- Fixed half of the clamp that holds a welding torch on a robot's collision mount. A changed torch must return to the same place.
- Datum: centre of the mount's end face, z 0. The torch axis runs along y at z 29.
- Mount: 43 mm across, two M6 threads at y ±8, two 4 mm dowels standing 6 mm proud at x −14, y 0 and x 14, y −4.
- Torch: 26 mm shank between shoulders at y −46 and y 16. A 5 mm peg on it points at the mount at y −30.
- Loose half of the clamp: four M4 screws at x ±17.5, y −36 and 6; a 1 mm gap, centred on the torch axis, stays between the halves.
- Up to 33 N·m about z.
- Yearly number: 500.

The part is a block with half a bore, milled from 6061-T6 flat bar: light, and stiff enough at this size. It ends 0.5 mm short of the torch axis, which is its share of the gap. The torch's shoulders are 62 mm apart. A block of that length would have no play, so one slightly too long, or a torch slightly too short there, wouldn't go together. The block is therefore 61.6 mm long, from y −45.8 to 15.8, which leaves 0.2 mm at each end; the loose half's designer is asked for the same length and ends. The peg sets the torch's place.

At 46 mm wide it has 10 mm beside the bore on each side for the M4 threads.

The M6 screws go in through the bore before the torch does. Their heads sit on a 7 mm floor and end at z 13, while the bore's lowest point is at z 16.

One dowel gets a reamed hole and the other a slot that points at it, so small errors in their distance don't jam the joint. They are 28.3 mm apart, so even without friction 33 N·m puts 1.2 kN on each. A reamed hole for the peg sets the torch's angle and position.

CAD program (CadQuery, mm):

```python
"""Torch saddle. The mount's end face, z 0 in the brief, lies at z 84 here."""

import math
import cadquery as cq

SLOT_TRAVEL = 1  # of a dowel in its slot
DRILL_POINT = 140

MOUNT_END = 84
TORCH_AT = 113
DOWEL_D, DOWEL_DEPTH = 4, 7
MOUNT_DOWELS = [(-14, 0, MOUNT_END), (14, -4, MOUNT_END)]
CLAMP_W, CLAMP_Y, CLAMP_GAP, SHANK_D = 46, (-45.8, 15.8), 1, 26  # CLAMP_Y: 0.2 short of the torch's shoulder at each end
CLAMP_L = CLAMP_Y[1] - CLAMP_Y[0]
SADDLE_R = 5
SADDLE_TOP = TORCH_AT - CLAMP_GAP / 2
SADDLE_HOLES = [(0, y) for y in (-8, 8)]  # M6
SADDLE_PEG_HOLE = (0, -30, MOUNT_END)
CLAMP_TAPS = [(x, y) for x in (-17.5, 17.5) for y in (-36, 6)]  # M4


def blind_hole(d, depth, core, core_depth):
    """A tapped or reamed hole down from the origin, with its pilot hole and drill point."""
    tip = core_depth + core / 2 / math.tan(math.radians(DRILL_POINT / 2))
    return (
        cq.Workplane("XZ")
        .polyline([(0, 0), (d / 2, 0), (d / 2, -depth), (core / 2, -depth), (core / 2, -core_depth), (0, -tip)])
        .close()
        .revolve(360, (0, 0, 0), (0, 1, 0))
    )


# The section of one half of the torch clamp
saddle = (
    cq.Workplane("XZ", origin=(0, CLAMP_Y[1], (MOUNT_END + SADDLE_TOP) / 2))
    .rect(CLAMP_W, SADDLE_TOP - MOUNT_END)
    .extrude(CLAMP_L)
    .edges("|Y and <Z")
    .fillet(SADDLE_R)
)
shank = cq.Workplane("XZ", origin=(0, CLAMP_Y[1], TORCH_AT)).circle(SHANK_D / 2).extrude(CLAMP_L)
saddle = saddle.cut(shank)

# Screws to the mount, their heads sunk below the torch
saddle = (
    saddle.copyWorkplane(cq.Workplane("XY", origin=(0, 0, SADDLE_TOP)))
    .pushPoints(SADDLE_HOLES)
    .cboreHole(6.6, 11, 21.5)
)

# Taps for the clamp's screws
tap = blind_hole(4, 10, 3.3, 10 + 3 * 0.7)
for x, y in CLAMP_TAPS:
    saddle = saddle.cut(tap.translate((x, y, SADDLE_TOP)))

# A reamed hole places the piece, and a slot that points at the hole clocks it
first, second = (cq.Vector(*p) for p in MOUNT_DOWELS)
dowel_hole = (
    blind_hole(DOWEL_D, DOWEL_DEPTH, DOWEL_D - 0.2, DOWEL_DEPTH + 1)
    .rotate((0, 0, 0), (1, 0, 0), 180)
    .translate(first)
)
dowel_slot = (
    cq.Workplane(cq.Plane(origin=second, xDir=first - second, normal=(0, 0, 1)))
    .slot2D(SLOT_TRAVEL + DOWEL_D, DOWEL_D)
    .extrude(DOWEL_DEPTH)
)
peg_hole = (
    cq.Workplane("XY", origin=SADDLE_PEG_HOLE)
    .circle(5 / 2)
    .extrude(TORCH_AT - MOUNT_END - SHANK_D / 2 + 1)
)

result = saddle.cut(dowel_hole).cut(dowel_slot).cut(peg_hole)
```
